Wanted: the visible outer shell of a toy robot's left arm, with rounded shoulder, elbow, wrist and claw hand. The owner turns it about the elbow.

Datum: the elbow axis at the outer face of a flat back plate; x runs to the hand, heights go outward.

- The 0.2 mm back plate closes the shell. It has slots of 0.8 × 2.1 mm centred at (27.1, 5.0), (23.5, −5.0), (0.35, −19.4) and (−14.0, −13.5), each lying along the shell's edge.
- The robot's flat side stands 0.5 mm behind the back plate, and the arm sweeps over it.
- Inside the elbow, a pivot has a 6 mm head up to 1.3 mm high and a 3 mm post up to 4.95 mm. During riveting, a press supports that post through the shell.
- The carton allows a sweep of 33 mm about the elbow.
- The hand carries 1 g at most.
- The decoration is printed on flat sheet, and no join may need heat.
- Yearly need: 30,000.

A hollow shell with four rounded bosses calls for drawing, so I use 0.2 mm tinned DC01 steel. It is drawn, restruck to bring up the shapes, and pinch-trimmed.

The shoulder, elbow, wrist and hand are round discs with sloping walls, joined by lower webs with curved waists. This gives the dies draft and rounded edges all round. The shoulder is the deepest point at 6.7 mm. The hand's edge is 30.6 mm from the pivot, inside the 33 mm sweep.

The elbow's crown is 5.3 mm high outside and 5.1 mm inside. That leaves 0.15 mm over the post: the arm turns freely, yet the crown can settle on the post when the press backs it.

The claw is a keyhole shape sunk 0.45 mm into the hand with sloping walls, so nothing is cut out and no thin fingers can bend.

Two tabs at the hand and two at the shoulder bend over behind the back plate. They keep the curve of the rim, so the 0.2 mm sheet takes up to 0.28 mm of the 0.5 mm gap there, and clears the robot's side by 0.22 mm. They hold the shell at both ends without heat.

CAD program (FreeCAD, mm):

```python
"""Left arm."""

import math
import FreeCAD as App
import Part
from FreeCAD import Vector

TIN = 0.2
TAB_W, TAB_R, TAB_LAP = 1.8, 0.12, 1.1  # tab: width, bend radius, length that is bent over inside
DRAFT = 5.0  # of drawn walls
UPPER_ARM, FOREARM, HAND_REACH, ELBOW_ANGLE = 14.6, 14.0, 25.3, 112.5
SHOULDER_LINE = ((8.4, 0), (7.8, 6.0, 1.3), (4.1, 6.0, 0.6), (3.4, 6.7, 0.8), (0, 6.7))
ELBOW_LINE = ((6.7, 0), (6.3, 4.2, 0.8), (5.2, 4.2, 0.5), (4.5, 5.3, 1.2), (0, 5.3))
WRIST_LINE = ((6.0, 0), (5.5, 5.0, 0.9), (4.2, 5.0, 0.7), (3.5, 4.5, 0.6), (0, 4.5))
HAND_LINE = ((5.3, 0), (5.0, 3.4, 1.3), (0, 3.4))
ARM_WEBS = ((4.5, 3.9), (5.0, 3.8), (2.0, 2.9))  # between the discs: radius of the waist, height
WEB_EDGE, WEB_SUNK = 0.8, 0.15
CLAW_ANGLE, CLAW_EYE, CLAW_OPEN, CLAW_DEPTH, CLAW_SLOPE = -35.0, 1.1, 24.0, 0.45, 35.0
HAND_TABS, SHOULDER_TABS = (70.0, -110.0), (-45.0, 180.0)
ARM_PLATE = TIN
SEAM = 210.0  # direction of the seams of turned solids, where they split no wall between the webs
O, Z = Vector(0, 0, 0), Vector(0, 0, 1)


def polar(radius, angle, centre=(0, 0)):
    return (centre[0] + radius * math.cos(math.radians(angle)), centre[1] + radius * math.sin(math.radians(angle)))


SHOULDER_AT = polar(UPPER_ARM, -ELBOW_ANGLE)
ARM_DISCS = ((SHOULDER_AT, SHOULDER_LINE), ((0, 0), ELBOW_LINE), ((FOREARM, 0), WRIST_LINE), ((HAND_REACH, 0), HAND_LINE))


def shape(*corners):
    """A face through corners (x, y) or (x, y, blend radius)."""
    points = [Vector(c[0], c[1], 0) for c in corners]
    ends, arcs = [], []
    for k, (point, corner) in enumerate(zip(points, corners)):
        if len(corner) < 3:
            ends.append((point, point))
            arcs.append(None)
            continue
        radius = corner[2]
        back = (points[k - 1] - point).normalize()
        ahead = (points[(k + 1) % len(points)] - point).normalize()
        half = back.getAngle(ahead) / 2
        middle = point + (back + ahead).normalize() * (radius / math.sin(half) - radius)
        start = point + back * (radius / math.tan(half))
        end = point + ahead * (radius / math.tan(half))
        ends.append((start, end))
        arcs.append(Part.Arc(start, middle, end).toShape())
    edges = []
    for k, arc in enumerate(arcs):
        if arc:
            edges.append(arc)
        edges.append(Part.LineSegment(ends[k][1], ends[(k + 1) % len(ends)][0]).toShape())
    return Part.Face(Part.Wire(edges))


def inset(corners, by, closed=False):
    """The line through corners, moved to its left; blends keep their centres."""
    points = [Vector(c[0], c[1], 0) for c in corners]
    ways = [(b - a).normalize() for a, b in zip(points, points[1:] + points[:1])]
    moved = []
    for k, (point, corner) in enumerate(zip(points, corners)):
        before = ways[k - 1] if k or closed else ways[0]
        after = ways[k] if k < len(points) - 1 or closed else before
        point = point + Z.cross(before + after) * (by / (1 + before.dot(after)))
        moved.append((point.x, point.y, *(r - math.copysign(1, before.cross(after).z) * by for r in corner[2:])))
    return moved


def turned(*corners):
    """A solid of revolution about z through (radius, z) corners."""
    profile = shape(*corners).rotated(O, Vector(1, 0, 0), 90).rotated(O, Z, SEAM)
    return profile.revolve(O, Z, 360)


def crown(line, wall=0.0):
    """A drawn round cap from its rim at z = 0 up to the axis; with a wall, the room inside it."""
    line = inset(line, wall)
    (r0, z0), (r1, z1, *_) = line[:2]
    return turned((0, 0), (r0 - (r1 - r0) * z0 / (z1 - z0), 0), *line[1:])


def rim_tabs(shell, spots, through):
    """Tabs that carry a drawn wall on below its rim, and are bent inward. spots: a point on the rim, and the direction out of the shell."""
    rim = min(shell.Faces, key=lambda f: f.CenterOfMass.z)
    tabs = []
    for (x, y), heading in spots:
        spot, out = Vector(x, y, 0), Vector(*polar(1, heading), 0)
        window = Part.makePlane(2.0, TAB_W, Vector(-1.0, -TAB_W / 2, 0)).rotated(O, Z, heading).translated(spot)
        root = rim.common(window).Faces[0]
        down = Vector(0, 0, TAB_R - through)
        tabs.append(root.extrude(down))
        inner = min((v.Point - spot).dot(out) for v in root.Vertexes)
        centre, axis = spot + down + out * (inner - TAB_R), Z.cross(out)
        knee = root.translated(down)
        tabs.append(knee.revolve(centre, axis, 90))
        tabs.append(knee.rotated(centre, axis, 90).extrude(out * -TAB_LAP))
    return tabs


ARM_TABS = [(polar(line[0][0], a, at), a) for (at, line), ways in ((ARM_DISCS[3], HAND_TABS), (ARM_DISCS[0], SHOULDER_TABS)) for a in ways]


def web_corners(k, sunk=0.0):
    """The middles of disc k and the next, and between them the centres of the two waist arcs that touch both."""
    (a, line_a), (b, line_b) = ARM_DISCS[k:k + 2]
    near, far, span = line_a[0][0] + ARM_WEBS[k][0] - sunk, line_b[0][0] + ARM_WEBS[k][0] - sunk, math.dist(a, b)
    heading = math.degrees(math.atan2(b[1] - a[1], b[0] - a[0]))
    spread = math.degrees(math.acos((near**2 + span**2 - far**2) / (2 * near * span)))
    return a, polar(near, heading - spread, a), b, polar(near, heading + spread, a)


def arm_web(k, wall):
    (waist, height), corners = ARM_WEBS[k], web_corners(k, WEB_SUNK)
    top = waist + wall + (height - wall) * math.tan(math.radians(DRAFT))
    scoop = turned((0, 0), (waist + wall, 0), (top, height - wall, WEB_EDGE - wall), (top + 2, height - wall), (top + 2, height + 1), (0, height + 1))
    web = shape(*corners).extrude(Vector(0, 0, height - wall))
    for x, y in corners[1::2]:
        web = web.cut(scoop.translated(Vector(x, y, 0)))
    return web


def claw(wall):
    """The keyhole with sloping walls that is sunk into the hand to make it a claw."""
    reach, grow = 2 * HAND_LINE[0][0], wall * math.tan(math.radians(90 - CLAW_SLOPE) / 2)
    slope = math.tan(math.radians(CLAW_SLOPE))
    floor = Vector(0, 0, HAND_LINE[-1][1] - CLAW_DEPTH - wall)
    corners = [(0, 0), polar(reach, -CLAW_OPEN), polar(reach, CLAW_OPEN)]
    jaws = shape(*inset(corners, -grow, closed=True)).translated(floor)
    flared = shape(*inset(corners, -grow - slope, closed=True)).translated(floor + Z)
    keyhole = Part.makeLoft([jaws.OuterWire, flared.OuterWire], True, True)
    keyhole = keyhole.fuse(Part.makeCone(CLAW_EYE + grow, CLAW_EYE + grow + slope, 1, floor)).removeSplitter()
    return keyhole.rotated(O, Z, CLAW_ANGLE).translated(Vector(HAND_REACH, 0, 0))


def arm_body(wall=0.0):
    discs = [crown(line, wall).translated(Vector(at[0], at[1], 0)) for at, line in ARM_DISCS]
    body = discs[0]
    for k in range(len(ARM_WEBS)):
        body = body.fuse(arm_web(k, wall)).removeSplitter()
        body = body.fuse(discs[k + 1]).removeSplitter()
    return body.cut(claw(wall)).removeSplitter()


part = arm_body().cut(arm_body(TIN)).removeSplitter()
result = part.multiFuse(rim_tabs(part, ARM_TABS, ARM_PLATE)).removeSplitter()
Part.show(result)
```
